This piece joins the robot's left arm to its stand. Datum: where the shoulder's cross axis meets the robot's mid-plane; the right-hand twin begins there.

- Tube: 50 mm, upright, 82 mm out, ending 65 mm below. An outer half closes round it, meeting yours at the tube's centre, with M3 screws 34 mm in front and behind, every 22 mm from 69 to 157 mm below.
- Shoulder housing: 36 mm square neck on the axis, with a 42 mm square flange 45 to 49 mm out. It is laid in from above; a cap covers it, with M4 screws 49 mm out, 29 mm in front and behind.
- Bridge: sits on a flat 43 mm behind, with M4 screws 34.5 mm out, 18 and 33 mm below.
- Two upright cards, 62 × 68 × 1.6 and 76 × 44.8 × 2.5 mm, outer faces 38.5 and 14.5 mm out, lower edges 46 mm below. A lid covers them, with 2.2 mm tapping screws 5 mm out, 38.2 mm in front and behind.
- Cables rise in the tube to the cards and must not rub its sawn rim. Three 3 mm leads go out behind.

The arm's motor stalls at 8.3 N m about the axis. Steady clamping, indoors; 30 a year.

One piece does three jobs: tube clamp, arm seat and board bay. That saves joints in the load path, and printing makes the shape without tooling. PETG stands the steady clamping better than PLA.

The clamp takes the top 100 mm of tube, two diameters. Ten M3 screws in two rows pull the halves together, and a 1 mm gap stays open so they squeeze the tube and not each other. The 8.3 N m becomes about 125 N near each end of the grip.

The housing's square neck drops into a square seat, so torque passes by shape. A groove for its flange stops it sliding out. Prints with no play can jam, so the seat is 36.3 mm wide for the 36 mm neck, 0.15 mm more on each side. The cap's recess over the neck is still drawn 36 mm wide; its designer is asked to make it 36.3 mm too, and to leave its height. The cap presses the neck onto the seat's floor, so it does not rock.

Above the tube the way narrows to 30 mm across, with a rounded lip 20 mm from the tube's axis. It covers the sawn rim, and the cables turn over plastic into the bay. Ribs on the bay's walls guide both cards, which slide down from above. Cap and bridge screw into M4 inserts, which stand repeated opening. It prints upright; the column under the arm seat tapers at 30°. Near the mid-plane the column's flat foot stands out 7 mm and more past the clamp's flank, and needs support there.

The model, in build123d:

```python
"""Left socket. X runs forward, Y out to the left and Z up from the foot of the stand; the brief's datum is at (0, 0, 645)."""

import functools
import math
from build123d import *

SHOULDER_Z = 645
PLAY = 0.15  # round a part in its pocket
GAP = 0.4  # added across screw holes, card slots and the flange's groove
LEAD_IN = 0.5
FAR = 300
LEAD_WAY = 8
LEAD_SLIT = 3.6
SCREWS = {
    "Shell screw": ("TAPPING", 2.9, 13, 5.5, 2.4), "Fan screw": ("TAPPING", 2.9, 19, 5.5, 2.4),
    "Cover screw": ("TAPPING", 2.2, 9.5, 4.2, 1.8), "Panel screw": ("TAPPING", 2.2, 9.5, 4.2, 1.8), "Board screw": ("TAPPING", 2.2, 6.5, 4.2, 1.8),
    "Cord screw": ("TAPPING", 2.2, 6.5, 4.2, 1.8), "Horn screw": ("ISO7380", 3, 8, 5.7, 1.65),
    "Centre screw": ("ISO7045", 2, 5, 4, 1.6), "Case screw": ("ISO7045", 2, 8, 4, 1.6), "Socket screw": ("ISO4762", 3, 22, 5.5, 3),
    "Clamp screw": ("ISO4762", 4, 25, 7, 4), "Bridge screw": ("ISO4762", 4, 35, 7, 4),
    "Neck bolt": ("ISO4762", 4, 75, 7, 4), "Foot screw": ("TAPPING", 2.9, 9.5, 5.5, 2.4), "Drum screw": ("ISO7380", 3, 10, 5.7, 1.65)}
COVER_GRIP = 3
HORN_HOLE = 3.1  # for horn and drum screws; this piece has none
NUTS = {3: (5.5, 2.4, 4), 4: (7, 3.2, 5)}  # lock nuts: across flats, height of the hexagon and over the insert
INSERT_LENGTH = {2: 4, 4: 8}
TUBE_D = 50
TUBE_Y = 82
TUBE_TOP = 580
SOCKET_Z = (480, 595)
SOCKET_INNER = [(480, 27, 40, 2), (482, 30, 43, 2), (487, 32, 44, 2), (521, 44, 44, 2), (556, 66, 44, 2.1), (580, 77, 44, 2.4), (596, 80, 42.5, 3), (612, 80, 40, 3.5)]
SOCKET_GAP, SOCKET_GRIP = 1, 8  # the gap stays open, so the ten screws clamp the tube
NUT_RELIEF_D, NUT_RELIEF_Y = 6, (64, 61, 55, 45, 35)
SOCKET_SCREWS = [(x, 488 + 22 * k) for x in (-34, 34) for k in range(5)]
CLAMP_R, CLAMP_Y, CLAMP_EDGE, CLAMP_FOOT, CLAMP_GAP = 43, (0.2, 63.6), 20, 602, 2
CLAMP_HAUNCH = (28, 30)  # high, and its lean in degrees
CLAMP_SCREWS = [(-29, 49), (29, 49)]
BAY_R, BAY_WALL, BAY_FLOOR = 39, 42, 598  # room for the boards
LID_SCREWS, LID_BOSS = [(x, 5) for x in (-38.2, 38.2)], (34.3, 10)  # boss: from x, to y
WELL, DUCT = ((-22, 22), (17, 53), (579, 598)), ((-15, 15), (40, 90), (583, 591))
THROAT_D, THROAT_EDGE = 40, 2.4  # a rounded lip covers the tube's sawn rim, so the cables bear on plastic only
SOCKET_LEAD_WAY = [(-12, 48, 586), (-32, 70, 586), (-48, 82, 584)]
NECK_KEY, NECK_FLANGE, NECK_FLANGE_Y, NECK_BORE = 36, 42, (45, 49), 26  # housing's square neck
BRIDGE_SCREWS = [(34.5, 612), (34.5, 627)]
BRIDGE_BOSS = ((-CLAMP_R, -32.5), (29.5, BAY_WALL), (BAY_FLOOR, 633))  # round the inserts, inside the bay
BOARD_T, GUIDE = 1.6, 2  # board and tray slide down between guides, and the bay lid keeps them there
POWER_BOARD = (62, 68)
POWER_BOARD_AT = (0, 38.5, 633)
TRAY, TRAY_AT = (76, 44.8, 2.5), (0, 14.5, 621.4)
ADD, CUT, KEEP = Mode.ADD, Mode.SUBTRACT, Mode.INTERSECT
UP = (Align.CENTER, Align.CENTER, Align.MIN)
X, Y, Z = Vector(1, 0, 0), Vector(0, 1, 0), Vector(0, 0, 1)
ALL = (-FAR, FAR)
UPRIGHT = Plane((0, 0, 0), x_dir=Z, z_dir=-X)


def at(origin, out=Z, along=None):
    """A place whose Z points out and whose X points along."""
    return Location(Plane(origin, x_dir=along, z_dir=out))


def both(half):
    return -half, half


def polar(radius, angle, centre=(0, 0)):
    return centre[0] + radius * math.cos(math.radians(angle)), centre[1] + radius * math.sin(math.radians(angle))


def slab(x, y, z, mode=ADD):
    with Locations((sum(x) / 2, sum(y) / 2, sum(z) / 2)):
        Box(abs(x[1] - x[0]), abs(y[1] - y[0]), abs(z[1] - z[0]), mode=mode)


def rod(d, start, end, mode=ADD):
    run = Vector(end) - Vector(start)
    with Locations(at(start, run)):
        Cylinder(d / 2, run.length, align=UP, mode=mode)


def rod_x(d, x, mode=ADD, y=0, z=0):
    rod(d, (x[0], y, z), (x[1], y, z), mode)


def rod_y(d, y, mode=ADD, x=0, z=0):
    rod(d, (x, y[0], z), (x, y[1], z), mode)


def rod_z(d, z, mode=ADD, spots=((0, 0),)):
    with Locations(*[(x, y, min(z)) for x, y in spots]):
        Cylinder(d / 2, abs(z[1] - z[0]), align=UP, mode=mode)


def tunnel(d, points):
    """A way for a lead or a cord; its legs overlap at the bends."""
    for a, b in zip(points, points[1:]):
        past = (Vector(b) - Vector(a)).normalized() * d / 4
        rod(d, Vector(a) - past, Vector(b) + past, CUT)


def rounded_block(x, y, z, radius):
    with BuildPart() as block:
        with BuildSketch(Plane.XY.offset(z[0])):
            with Locations((sum(x) / 2, sum(y) / 2)):
                RectangleRounded(x[1] - x[0], y[1] - y[0], radius)
        extrude(amount=z[1] - z[0])
    return block.part


def turned(profile):
    """A solid about Z from (radius, z) corners."""
    with BuildPart() as solid:
        with BuildSketch(Plane.XZ):
            Polygon(*profile, align=None)
        revolve(axis=Axis.Z)
    return solid.part


def clearance(kind):
    return HORN_HOLE if kind in ("Horn screw", "Drum screw") else SCREWS[kind][1] + GAP


def pilot(kind):
    standard, d = SCREWS[kind][:2]
    return round(0.78 * d, 1) if standard == "TAPPING" else clearance(kind)


def counterbore(kind):
    return SCREWS[kind][3] + 0.7


def screw_holes(kind, seats, grip, sunk=60):
    """At each seat a counterbore, a clearance hole through the grip, and a pilot for a tapping screw."""
    standard, _, length = SCREWS[kind][:3]
    clear, bore = clearance(kind) / 2, counterbore(kind) / 2
    profile = [(0, sunk), (bore, sunk), (bore, 0)] if sunk else [(0, 0)]
    profile += [(clear, 0), (clear, -grip - LEAD_IN / 2)]
    if standard == "TAPPING":
        profile += [(pilot(kind) / 2, -grip - LEAD_IN), (pilot(kind) / 2, -length - 1)]
    tool = turned(profile + [(0, profile[-1][1])])
    with Locations(*seats):
        add(tool, mode=CUT)


def insert_holes(d, seats, screw_reach):
    tool = turned([(0, 0), ((d + 1) / 2, 0), ((d + 1) / 2, -INSERT_LENGTH[d]), ((d + GAP) / 2, -INSERT_LENGTH[d]), ((d + GAP) / 2, -screw_reach), (0, -screw_reach)])
    with Locations(*seats):
        add(tool, mode=CUT)


def nut_pockets(d, seats):
    """A hexagon that holds the nut, at the bottom of a round hole."""
    flats, high, _ = NUTS[d]
    with BuildPart() as pocket:
        with BuildSketch():
            RegularPolygon(flats / 2 + PLAY, 6, major_radius=False)
        extrude(amount=high + 1)
        add(turned([(0, high), (flats / 2, high), (0.62 * flats, high + 1), (0.62 * flats, TUBE_Y), (0, TUBE_Y)]))
    with Locations(*seats):
        add(pocket.part, mode=CUT)


def seats_z(spots, z, way=1):
    return [at((x, y, z), Z * way, X) for x, y in spots]


def section(x, y0, y1, z0, z1, low, high):
    """A rounded outline across X; low and high are its fullness on either side of Y: 2 is an ellipse, 6 nearly square."""
    count, points = 24, []
    for k in range(count):
        c, s = polar(1, 360 * (k + 0.5) / count)
        n = high if c > 0 else low
        r = (abs(c) ** n + abs(s) ** n) ** (-1 / n) / 2
        points.append(Vector(x, (y0 + y1) / 2 + (y1 - y0) * r * c, (z0 + z1) / 2 + (z1 - z0) * r * s))
    return Wire([Edge.make_spline(points, periodic=True, parameters=list(range(count + 1)))])


def even(rows, count=18):
    """Rows at even steps, on curves that pass through the given ones and never overshoot them."""
    flat = [(*r[:5], *(r[5] if isinstance(r[5], tuple) else (r[5], r[5]))) for r in rows]
    steps = [math.hypot(b[0] - a[0], max(abs(v - u) for u, v in zip(a[1:5], b[1:5]))) for a, b in zip(flat, flat[1:])]
    rates = [[(v - u) / h for u, v in zip(a, b)] for a, b, h in zip(flat, flat[1:], steps)]
    slopes = [rates[0], *([2 * p * q / (p + q) if p * q > 0 else 0 for p, q in zip(a, b)] for a, b in zip(rates, rates[1:])), rates[-1]]
    out = []
    for i in range(count):
        s, k = i * sum(steps) / (count - 1), 0
        while k < len(steps) - 1 and s > steps[k]:
            s, k = s - steps[k], k + 1
        t, h = s / steps[k], steps[k]
        out.append([(1 + 2 * t) * (1 - t) ** 2 * a + t * (1 - t) ** 2 * h * p + t * t * (3 - 2 * t) * b + t * t * (t - 1) * h * q
                    for a, b, p, q in zip(flat[k], flat[k + 1], slopes[k], slopes[k + 1])])
    return out


def skin(rows, wall=0, plane=Plane.XY, count=18):
    """A smooth solid along X through the rows; with a wall, the room inside it."""
    rows = even(rows, count)
    near = [(rows[max(k - 1, 0)], rows[min(k + 1, count - 1)]) for k in range(count)]
    rows = [(r[0], *(r[i] + wall * math.hypot(1, (b[i] - a[i]) / (b[0] - a[0])) * (1 if i % 2 else -1) for i in range(1, 5)), *r[5:])
            for r, (a, b) in zip(rows, near)]
    return Solid.make_loft([plane * section(*r) for r in rows])


SOCKET_HEADS = [at((x, TUBE_Y + SOCKET_GRIP, z), Y, X) for x, z in SOCKET_SCREWS]
SOCKET_NUTS = [at((x, TUBE_Y - SOCKET_GRIP, z), -Y, X) for x, z in SOCKET_SCREWS]
CLAMP_TOP = SHOULDER_Z - CLAMP_GAP / 2
CLAMP_INSERTS = seats_z(CLAMP_SCREWS, CLAMP_TOP)
BRIDGE_INSERTS = [at((-CLAMP_R, y, z), -X, Z) for y, z in BRIDGE_SCREWS]
POWER_PLACE, TRAY_PLACE = at(POWER_BOARD_AT, -Y, X), at(TRAY_AT, -Y, X)


def socket_skin(rows):
    return skin([(z, TUBE_Y - wide, TUBE_Y + wide, -deep, deep, full) for z, wide, deep, full in rows], plane=UPRIGHT, count=30)


def tube_seat():
    """Bore for the tube, and the duct that takes its cables through a throat to the well."""
    throat, floor = THROAT_D / 2, DUCT[2][0]
    with BuildPart() as duct:
        with BuildSketch(Plane.XZ.offset(-TUBE_Y)) as half:
            Polygon((0, TUBE_TOP - 1), (throat, TUBE_TOP - 1), (throat, floor), (TUBE_Y, floor), (TUBE_Y, DUCT[2][1]), (0, DUCT[2][1]), align=None)
            fillet(half.vertices().sort_by_distance((throat, floor, 0))[0], THROAT_EDGE)
        revolve(axis=Axis((0, TUBE_Y, 0), Z))
        slab(*DUCT[:2], (0, SHOULDER_Z), KEEP)
    rod_z(TUBE_D, (0, TUBE_TOP), CUT, [(0, TUBE_Y)])
    add(duct.part, mode=CUT)


def neck_seat():
    """Square seat with a groove for the neck of the shoulder housing."""
    for size, play, y in ((NECK_KEY, PLAY, (NECK_FLANGE_Y[0], TUBE_Y)), (NECK_FLANGE + GAP, 0, NECK_FLANGE_Y)):  # the neck has play in front and behind, and rests on the floor
        slab(both(size / 2 + play), (y[0] - PLAY, y[1]), (SHOULDER_Z - size / 2, SHOULDER_Z + size / 2), CUT)
    rod_y(NECK_BORE, (BAY_WALL - 1, TUBE_Y), CUT, z=SHOULDER_Z)


CARDS = [(POWER_PLACE, (*POWER_BOARD, BOARD_T)), (TRAY_PLACE, TRAY)]
LID_SEATS = seats_z([(x, way * y) for x, y in LID_SCREWS for way in (1, -1)], CLAMP_TOP + COVER_GRIP)


def card_guides(z):
    """Ribs on the bay's walls that reach over the edges of power board and tray, and the bosses of the lid's screws."""
    for way in (1, -1):
        for place, (wide, _, thick) in CARDS:
            slab((way * (wide / 2 - GUIDE), way * FAR), (place.position.Y - thick - PLAY - GUIDE, place.position.Y + PLAY + GUIDE), z, CUT)
        slab((way * LID_BOSS[0], way * FAR), both(LID_BOSS[1]), z, CUT)


@functools.cache
def make_left_socket():
    with BuildPart() as column:
        add(rounded_block(both(CLAMP_R), both(CLAMP_Y[1]), (CLAMP_FOOT, CLAMP_TOP), CLAMP_EDGE))
        extrude(column.faces().sort_by(Axis.Z)[0], amount=CLAMP_HAUNCH[0], taper=CLAMP_HAUNCH[1])
    with BuildPart() as housing_room:
        slab(ALL, (CLAMP_Y[1] - CLAMP_EDGE + 2, FAR), (SOCKET_Z[1], SHOULDER_Z))
        add(rounded_block(both(CLAMP_R), both(CLAMP_Y[1]), (SOCKET_Z[0], SHOULDER_Z), CLAMP_EDGE), mode=CUT)
    with BuildPart() as bay:
        slab(both(BAY_R), (0, BAY_WALL), (BAY_FLOOR, SHOULDER_Z))
        card_guides((BAY_FLOOR, SHOULDER_Z))
        slab(*BRIDGE_BOSS, CUT)
        for place, (wide, high, thick) in CARDS:
            with Locations(place * Pos(0, -high / 2, thick / 2)):
                Box(wide + GAP, FAR, thick + 2 * PLAY, align=(Align.CENTER, Align.MIN, Align.CENTER))
    with BuildPart() as socket:
        add(socket_skin(SOCKET_INNER))
        add(housing_room.part, mode=CUT)
        add(column.part)
        slab(ALL, (CLAMP_Y[0], TUBE_Y - SOCKET_GAP / 2), (0, SHOULDER_Z), KEEP)
        tube_seat()
        add(bay.part, mode=CUT)
        slab(*WELL, CUT)
        tunnel(LEAD_WAY, SOCKET_LEAD_WAY)
        with BuildSketch(Plane.XY.offset(SOCKET_LEAD_WAY[0][2])):  # the three leads are laid into their way from the parting face
            Polygon(*[spot[:2] for spot in SOCKET_LEAD_WAY], (SOCKET_LEAD_WAY[0][0], TUBE_Y), align=None)
        extrude(amount=LEAD_SLIT / 2, both=True, mode=CUT)
        neck_seat()
        screw_holes("Panel screw", LID_SEATS, COVER_GRIP, sunk=0)
        screw_holes("Socket screw", SOCKET_HEADS, 2 * SOCKET_GRIP)
        nut_pockets(3, SOCKET_NUTS)
        for (x, z), y in zip(SOCKET_SCREWS, 2 * NUT_RELIEF_Y):  # a cross hole takes off the feather edge where the nut's hole leaves the flank
            rod_x(NUT_RELIEF_D, (x, 2 * x), CUT, y, z)
        insert_holes(4, CLAMP_INSERTS + BRIDGE_INSERTS, 9)
    return socket.part


result = make_left_socket()
```
